- An endless track for a 104 kg robotic mower that climbs 30° grass banks; two a machine, 8,000 a year.
- It runs round two wheels of 100 mm radius. Their axles are 330 mm apart and 116 mm above ground; one can move 7 mm in and 13 mm out.
- Each wheel has two rows of 11 pockets, the rows half a pocket apart. Pockets lie 11.5 to 21.5 mm either side of the centre, 17 mm deep, 25 mm wide at the rim and 12 mm at the floor. A disc 3.5 mm thick closes the outer end of each row; at each pocket it has a round notch, 10 mm deep and 23 mm wide at the rim.
- Rollers 20 mm wide run along the centre of the lower run.
- The chassis wall is 73 mm from the track's centre.
- Pull: 860 N at peak. Weight: about 510 N.
- It must not stretch out of step with the pockets. Soil, water and sun.

Rubber alone would stretch and climb out of the pockets, so the pull goes into a ply of aramid cords, 100 mm wide. At 860 N that is under 9 N for each millimetre of width. The cords lie 5 mm outside the inner face, at a radius of 105 mm, where 11 pockets make a pitch of 60 mm. Round both wheels that comes to 1,320 mm, exactly 22 pitches.

Axle height and wheel radius leave 16 mm for the thickness. I take a width of 120 mm, 13 mm clear of the chassis.

The natural rubber is cured as one loop round the cords, so there is no joint. Plain natural rubber cracks in sun and ozone, so the mix needs carbon black and an antiozonant. The lugs are 15 mm high and narrow from 22 to 11 mm, which lets them roll in and out of the pockets. The two rows are staggered by 30 mm, like the pockets, and stand 22 mm apart, so they also guide the track on its rollers. A rib runs from each lug to the edge. Stepped grooves 4 mm deep split the tread into blocks.

The cords need something to lie on in the mould. Ribs there would leave 44 slots 2 mm wide in the inner face, and bare the outer 6 mm of the cords at each edge to soil and water. So the cords are laid on uncured rubber instead: the mould's lug pockets are filled first, then a sheet that cures to 4.4 mm goes under the cords and the tread's rubber over them. All of it cures together, with 10 mm of rubber beyond the cords at each edge.

CAD program (CadQuery, mm):

```python
"""Track. The origin lies on the axis of the rear wheel, the sprocket, in the middle of the track's width. X points forward, Y to the left and Z up; the ground is at z = -116."""

import math
import cadquery as cq

SIDES = (-1, 1)  # left, right: in on_track's places Y points to the machine's right
TRACK_W = 120
TRACK_PITCH = 60
TRACK_LINKS = 22
AXLE_Z, WHEELBASE = 116, 330
WHEEL_R = 100
WHEEL_TEETH = 11
CORD_R = TRACK_PITCH * WHEEL_TEETH / math.tau  # the cords' line
CORD_W, CORD_T = 100, 1.2  # a ply of aramid cords carries the pull and keeps the pitch
FIRST_LUG = 48  # ahead of the sprocket, on the ground run
LUG_H, LUG_ROOT, LUG_TIP, LUG_IN, LUG_OUT = 15, 22, 11, 11, 20.5  # two staggered rows of drive lugs
SIPES, SHOULDER_NOTCHES = (-10, 10), (-18, -6, 6, 18)  # along each block of the tread


def shifted(points, by):
    """An open line of points moved to its left."""
    line, out = [cq.Vector(*p) for p in points], []
    for k, p in enumerate(line):
        before = (p - line[k - 1] if k else line[1] - p).normalized()
        after = (line[k + 1] - p).normalized() if k < len(line) - 1 else before
        q = p + cq.Vector(-before.y - after.y, before.x + after.x) * (by / (1 + before.dot(after)))
        out.append((q.x, q.y))
    return out


def on_track(s):
    """The place on the track's inner face, s along the cords from under the sprocket; Z points out to the tread."""
    bow = math.pi * CORD_R
    s %= 2 * (WHEELBASE + bow)
    back, s = divmod(s, WHEELBASE + bow)
    angle = back * math.pi + max(s - WHEELBASE, 0) / CORD_R
    x = WHEELBASE - min(s, WHEELBASE) if back else min(s, WHEELBASE)
    out = cq.Vector(math.sin(angle), 0, -math.cos(angle))
    return cq.Location(cq.Plane(cq.Vector(x, 0, 0) + out * WHEEL_R, cq.Vector(math.cos(angle), 0, math.sin(angle)), out))


def all_at(places, shape):
    """Copies of a shape at places on the track."""
    return cq.Workplane("XY").pushPoints(places).eachpoint(shape)


def tread_groove(line, floor, bottom, top):
    """A groove along a line across the tread, bottom wide at its floor and top wide 9 higher."""
    loops = []
    for z, w in ((floor, bottom), (floor + 9, top)):
        points = shifted(line, -w / 2) + shifted(line, w / 2)[::-1]
        loops.append(cq.Wire.makePolygon([cq.Vector(x, y, z) for x, y in points], close=True))
    return cq.Solid.makeLoft(loops, True)


def track_lugs():
    """(side, place) of every drive lug: the right row lies half a pitch on from the left."""
    return [(s, on_track(FIRST_LUG + (k + (s + 1) / 4) * TRACK_PITCH)) for s in SIDES for k in range(TRACK_LINKS)]


def track_band(section):
    """A section (outward from the inner face, y) carried round the track's loop."""
    band = cq.Workplane("XY")
    for x, z in ((0, -1), (WHEELBASE, 1)):  # a straight run, then the bow behind it
        face = cq.Workplane(cq.Plane((x, 0, z * WHEEL_R), (0, 0, z), (-z, 0, 0))).placeSketch(section)
        band = band.union(face.extrude(WHEELBASE))
        band = band.union(face.revolve(180, (-WHEEL_R, 0, 0), (-WHEEL_R, 1, 0)))
    return band


def track_lug(side):
    """A drive lug, with the rib that runs from it out to the track's edge."""
    lug = (
        cq.Workplane("XZ", origin=(0, max(side * LUG_IN, side * LUG_OUT), 0))
        .polyline([(-LUG_ROOT / 2, 3), (-LUG_ROOT / 2, 0), (-LUG_TIP / 2, -LUG_H), (LUG_TIP / 2, -LUG_H), (LUG_ROOT / 2, 0), (LUG_ROOT / 2, 3)])
        .close()
        .extrude(LUG_OUT - LUG_IN)
        .edges("|Y and <Z")
        .fillet(3)
    )
    ends = ((LUG_OUT - 1, 9, 9), (TRACK_W / 2 - 2, 3, 1.5))
    rib = cq.Solid.makeLoft(
        [
            cq.Wire.makePolygon([cq.Vector(*p) for p in ((-w, side * y, 2), (-w / 4, side * y, -h), (w / 4, side * y, -h), (w, side * y, 2))], close=True)
            for y, w, h in ends
        ]
    )
    return lug.union(cq.Workplane(obj=rib)).val()


def make_track_cords():
    return track_band(cq.Sketch().push([(CORD_R - WHEEL_R, 0)]).rect(CORD_T, CORD_W))


def make_track():
    thick, half = AXLE_Z - WHEEL_R, TRACK_W / 2
    links = [FIRST_LUG + k * TRACK_PITCH for k in range(TRACK_LINKS)]
    step = tread_groove([(-6, -half - 2), (-6, -18), (6, -8), (6, half + 2)], thick - 4, 2.5, 14)
    sipe = tread_groove([(-2, -42), (2, -28), (-2, -14), (2, 0), (-2, 14), (2, 28), (-2, 42)], thick - 1.5, 1.5, 12)
    notches = [tread_groove([(0, s * (half - 16)), (0, s * (half - 4))], thick - 2, 1.5, 12) for s in SIDES]
    section = (
        cq.Sketch()
        .polygon([(0, -half), (11, -half), (thick, 14 - half), (thick, half - 14), (11, half), (0, half), (0, -half)])
        .vertices(">>X[1]")
        .fillet(4)
    )
    track = track_band(section)
    for side in SIDES:
        track = track.union(all_at([at for s, at in track_lugs() if s == side], track_lug(side)))
    track = track.cut(all_at([on_track(s + TRACK_PITCH / 2) for s in links], step))
    track = track.cut(all_at([on_track(s + a) for s in links for a in SIPES], sipe))
    for notch in notches:
        track = track.cut(all_at([on_track(s + a) for s in links for a in SHOULDER_NOTCHES], notch))
    return track.cut(make_track_cords())  # the rubber encloses them on all sides


result = make_track()
```
